The body frame of a delivery robot stands on four posts of 19 mm square aluminium tube, and each post needs a foot that joins it to a 3 mm deck plate. Take the post's axis as datum, with y outward. The deck ends at y = 24, and beside each rear post its corner is rounded with an 80 mm radius, centred 22 mm forward of the post's axis at y = −56. From below it can be reached only inboard of y = −22, where it has 6.6 mm holes for M6 screws at x = ±13, y = −38. A laden rear post presses down with 160 N, and about three times that on bumps. When the robot is lifted by its frame, each post pulls up with 110 N. The frame is washed after welding and then works outdoors. A year's robots take 160 feet.

The post can't stand over its own screws, since those must be reached from below, 38 mm further in. So the foot is a short arm, and lifting bends it with 110 N × 38 mm = 4.2 N m. The bending peaks at the screws, whose holes leave 36 mm of the plate's 48 mm width. At 9.53 thick that is only about 8 MPa.

The thread sets the thickness. An M6 × 12 screw through the 3 mm deck has 9 mm left, and the plate gives it thread for all of them. Loose nuts on top of the deck aren't needed.

I laser-cut the foot from 6061-T6 plate, which welds well to the tube. It runs from y = −50 to 16, so it stays inside the deck's side edge and surrounds the post. At the rear posts one corner of the foot reaches 3 mm past the deck's rounded corner. That does no harm, since the whole tube still stands over the deck. A 10 mm hole under the tube lets wash water run out before the frame is bolted down.

The model, in CadQuery:

```python
"""Post foot."""

import cadquery as cq

PLATE = 9.53
POST_Y = 248
FOOT_L, FOOT_Y, FOOT_SCREW_X, FOOT_SCREW_Y = 48, (198, 264), 13, 210
FOOT_HOLES = [(d * FOOT_SCREW_X, FOOT_SCREW_Y - POST_Y) for d in (1, -1)]

foot = (
    cq.Workplane("XY")
    .center(0, sum(FOOT_Y) / 2 - POST_Y)
    .rect(FOOT_L, FOOT_Y[1] - FOOT_Y[0])
    .extrude(PLATE)
    .edges("|Z")
    .fillet(6)
)
foot = foot.cut(cq.Workplane("XY").circle(5).extrude(PLATE))  # vents and drains the post
foot = foot.cut(cq.Workplane("XY").pushPoints(FOOT_HOLES).circle(3).extrude(PLATE))

result = foot
```
